- Closed box under a drone's belly plate for its 89 V bus bars. Datum: middle of that plate's underside, z up, mm.
- The plate is the lid: M4 screws at (±177,±85),(±177,±170), pillars with M4 studs at (±177,0). A 4 mm foam gasket between them must be squeezed to 2.5.
- Battery walls stand with inner faces at y ±207; M5 screws come through them at x ±149, z -41.5.
- Battery sockets sit outside at x ±165, z -63.5: opening 100 x 36, M5 screws at y ±65.
- Four insulators stand inside on M6 screws at (±45,±110), feet at z -107.
- Contents weigh 2.5 kg; landings reach 2 g.
- Spray and hose water stay out; condensation must get away.
- 100 a year.

A hundred boxes a year suit one laser-cut blank, bent up. The sheet is 5052, 1.5 mm thick: it bends to a 2 mm inside radius without cracking, and powder coat protects it.

The floor lies 108.5 mm under the belly plate. The side walls turn outward at the top into 20 mm flanges for the gasket and screws. Their ends carry tabs that lap over the end walls. Sealant closes laps and corners, which avoids welding thin sheet and the distortion that would spoil the gasket's seat.

Foam squeezed by feel leaks or is crushed. Self-clinching standoffs in the flanges stop the tray 2.5 mm below the lid, which squeezes the gasket by 37 %.

Clinch nuts in the end walls take the M5 screws, so the battery walls carry the tray and nobody has to reach inside with a spanner. Two 10 mm holes in the floor, near its ends, take one-way drain valves.

The part in FreeCAD (millimetres):

```python
"""Power tray. A box whose laps and corners are closed with sealant; the belly plate is its lid, screwed to its flanges and to the battery walls'.

Here z counts from the ground: the brief's datum, the belly plate's underside, lies at z 853.5."""

import math

import FreeCAD as App
import Part
from FreeCAD import Vector

CLEAR = {3: 3.4, 4: 4.5, 5: 5.5, 6: 6.6, 8: 9, 12: 13}


def mirrored(x, y):
    """A place at each corner: front right, front left, rear left, rear right."""
    return [(x, -y), (-x, -y), (-x, y), (x, y)]


ARM_Z = 910
FRAME_H = 110
BELLY_T = 1.5
FLOOR_Z = ARM_Z - FRAME_H / 2
BELLY_Z = FLOOR_Z - BELLY_T
BAY_Y, BAY_T, BAY_R, BAY_FLANGE = 207, 1.5, 2, 28
PLUG_Z = 790
TRAY_X, TRAY_Z, TRAY_SCREWS = 165, 745, [(149, 812)]
TRAY_FLANGE = 20
TRAY_GAP = 2.5
STANDOFF_D = 7.1
TRAY_LID_X, TRAY_LID_YS, DRAINS, DRAIN_HOLE = TRAY_X + 12, (-170, -85, 85, 170), [(0, -180), (0, 180)], 10
SOCKET_WINDOW, SOCKET_SCREWS = (100, 36), (-65, 65)
TRAY_LAP = 0.1
BUS_X = 45
BUS_POSTS = (-110, 110)


def beside(at, reach):
    return [(at[0] - reach, at[1]), (at[0] + reach, at[1])]


DECK_PROPS, TRAY_LID_SCREWS = beside((0, 0), TRAY_LID_X), [p for y in TRAY_LID_YS for p in beside((0, y), TRAY_LID_X)]  # the two pillars' studs screw into the tray's flanges, as the lid's screws do


def flange(at, along, out, length, width):
    """A square bend and its flange. at: the middle of the web's edge, on the face that becomes the inside of the bend."""
    at, along, out = Vector(*at), Vector(*along), Vector(*out)
    normal = out.cross(along)
    start = at - normal * (width / 2)

    def point(u, v):
        return start + out * u + along * v

    outer, c = BAY_R + BAY_T, math.sqrt(0.5)
    profile = Part.Wire([
        Part.LineSegment(point(-BAY_T, 0), point(0, 0)).toShape(),
        Part.Arc(point(0, 0), point(BAY_R - BAY_R * c, BAY_R * c), point(BAY_R, BAY_R)).toShape(),
        Part.LineSegment(point(BAY_R, BAY_R), point(length, BAY_R)).toShape(),
        Part.LineSegment(point(length, BAY_R), point(length, outer)).toShape(),
        Part.LineSegment(point(length, outer), point(BAY_R, outer)).toShape(),
        Part.Arc(point(BAY_R, outer), point(BAY_R - outer * c, outer * c), point(-BAY_T, 0)).toShape(),
    ])
    return Part.Face(profile).extrude(normal * width)


CLINCH_HOLE = {5: 6.4, 6: 8.75}
TRAY_TOP, TRAY_Y = BELLY_Z - TRAY_GAP, BAY_Y - BAY_T - BAY_R
TRAY_SIDE, TRAY_EAR = TRAY_TOP - BAY_T - BAY_R, (TRAY_X + 8, 10)  # where the flanges begin; the end walls' ears close the corners
TRAY_END, TRAY_TAB = BAY_Y - BAY_T - TRAY_LAP, (TRAY_Z + 8, TRAY_TOP - TRAY_EAR[1] - 2)  # the end walls' outer faces; the side walls' tabs lap over them
TRAY_PLAN = (TRAY_X - BAY_T - BAY_R, TRAY_END - BAY_T - BAY_R)
BUS_FEET = [(k * BUS_X, y) for k in (1, -1) for y in BUS_POSTS]

(edge, end), low = TRAY_PLAN, TRAY_Z + BAY_T
tray = Part.makeBox(2 * edge, 2 * end, BAY_T, Vector(-edge, -end, TRAY_Z))
sheets, holes = [], []
for points, d in ((BUS_FEET, CLEAR[6]), (DRAINS, DRAIN_HOLE)):
    for x, y in points:
        holes.append(Part.makeCylinder(d / 2, BAY_T, Vector(x, y, TRAY_Z)))

for k in (1, -1):
    sheets.append(flange((0, k * end, low), (0, k, 0), (0, 0, 1), TRAY_TOP - low, 2 * edge))
    sheets.append(Part.makeBox(2 * TRAY_EAR[0], BAY_T, TRAY_EAR[1],
                               Vector(-TRAY_EAR[0], k * (TRAY_END - BAY_T / 2) - BAY_T / 2, TRAY_TOP - TRAY_EAR[1])))
    sheets.append(flange((k * edge, 0, low), (k, 0, 0), (0, 0, 1), TRAY_SIDE - low, 2 * end))
    sheets.append(Part.makeBox(BAY_T, 2 * TRAY_Y, TRAY_SIDE - TRAY_TAB[0] + 3,
                               Vector(k * (TRAY_X - BAY_T / 2) - BAY_T / 2, -TRAY_Y, TRAY_TAB[0] - 3)))
    sheets.append(flange((k * TRAY_X, 0, TRAY_SIDE), (0, 0, 1), (k, 0, 0), TRAY_FLANGE, 2 * TRAY_Y))

    window = Part.makeBox(6, SOCKET_WINDOW[0], SOCKET_WINDOW[1],
                          Vector(k * TRAY_X - 3, -SOCKET_WINDOW[0] / 2, PLUG_Z - SOCKET_WINDOW[1] / 2))
    holes.append(window.makeFillet(4, [e for e in window.Edges if abs(e.Length - 6) < 1e-6]))
    for y in SOCKET_SCREWS:
        holes.append(Part.makeCylinder(CLEAR[5] / 2, 6, Vector(k * TRAY_X - 3, y, PLUG_Z), Vector(1, 0, 0)))

    for j in (1, -1):
        sheets.append(flange((k * (TRAY_X - BAY_T), j * TRAY_Y, sum(TRAY_TAB) / 2), (0, j, 0), (-k, 0, 0), BAY_FLANGE, TRAY_TAB[1] - TRAY_TAB[0]))

depth = BAY_T + TRAY_LAP
for y, d in ((BAY_Y - BAY_T / 2, CLEAR[5]), (TRAY_END - BAY_T / 2, CLINCH_HOLE[5])):
    for x, z in TRAY_SCREWS:
        for at in mirrored(x, y):
            holes.append(Part.makeCylinder(d / 2, depth, Vector(at[0], at[1] - depth / 2, z), Vector(0, 1, 0)))
for x, y in TRAY_LID_SCREWS + DECK_PROPS:
    holes.append(Part.makeCylinder(STANDOFF_D / 2, BAY_T, Vector(x, y, TRAY_TOP - BAY_T)))

result = tray.multiFuse(sheets).removeSplitter().cut(holes).removeSplitter()
Part.show(result)
```
